Rain running off a drone's cover must not enter the joint between the cover and the tray below it.
- The tray's rim is 2 mm wide, narrowing to 1.75 mm where the nose begins. Its outer edge, in mm from the centre with y forward, runs through (±73.5,−88.4), (±88.4,−73.5), (±88.4,73.5), (±73.5,88.4) and (±38,147), with shallow arcs through (0,151) at the nose and (0,−100.5) at the tail.
- Six M3 screws close the joint at (0,−95.5), (0,146) and (±83.5,±27), over 8 mm bosses in the tray.
- Round each screw a spacer on the cover, 5.4 mm across, holds the gap at 1.4 mm.
- The cover comes off for service and goes back on the same seal.
- 150 a year.

The gap is fixed at 1.4 mm, so thickness sets the squeeze. Closed-cell silicone foam of 2 mm is pressed by 30%, which a few screws on a thin cover can manage. Open-cell foam would let the water through, and neoprene gives off acid fumes under a laser.

I cut it as one closed ring, because a butt joint in a strip would be the first place to leak. A laser follows the outline without a die, which suits 150 a year. The band is 1.8 mm wide, or 1.6 mm where the nose begins, and starts 0.2 mm inside the rim's outer edge. It is glued to the rim: loose, so narrow a band would slip off when the cover is lifted. The glue is a silicone adhesive, because most others peel off silicone foam.

At the screws it widens to 8 mm rounds, matching the bosses, with 5.7 mm holes. These clear the spacers by 0.15 mm all round, so no foam is trapped under them and the gap stays true.

The part in build123d (millimetres):

```python
"""Gasket. It sheds the rain that runs off the cover. The tray isn't watertight: rain that enters where the drone's arms pass through its walls leaves by holes in its floor."""

from math import sqrt
from build123d import *

PRINT_GAP = 0.3
BOSS_D = 8
SIDE, CORNER, TAIL = 88.4, 114.5, 100.5
NOSE, NOSE_HALF, NOSE_BULGE = 151, 38, 4
BODY_WALL = 2
GASKET_T = 2
SPACER_D = 5.4
COVER_SCREWS = [(0, -95.5), (83.5, -27), (83.5, 27), (0, NOSE - 5), (-83.5, 27), (-83.5, -27)]


def body_plan(side, corner, back, tail, nose, nose_half, inset=0):
    """A square with cut corners, a bowed tail and a tapering nose."""
    side, back, tail, nose, nose_half = side - inset, back - inset, tail - inset, nose - inset, nose_half - 0.55 * inset
    diagonal = (corner - inset) * sqrt(2)
    right = [(diagonal - back, -back), (side, side - diagonal), (side, diagonal - side), (diagonal - side, side), (nose_half, nose - NOSE_BULGE)]
    left = [(-x, y) for x, y in right]
    with BuildSketch() as plan:
        with BuildLine():
            Polyline(*right)
            ThreePointArc(right[-1], (0, nose), left[-1])
            Polyline(*left)
            ThreePointArc(left[0], (0, -tail), right[0])
        make_face()
    return plan.sketch


def lower_plan(inset=0):
    return body_plan(SIDE, CORNER, SIDE, TAIL, NOSE, NOSE_HALF, inset)


with BuildPart() as gasket:
    with BuildSketch():
        add(lower_plan(0.2))
        add(lower_plan(BODY_WALL), mode=Mode.SUBTRACT)
        with Locations(COVER_SCREWS):
            Circle(BOSS_D / 2)
            Circle((SPACER_D + PRINT_GAP) / 2, mode=Mode.SUBTRACT)
    extrude(amount=GASKET_T)

result = gasket.part
```
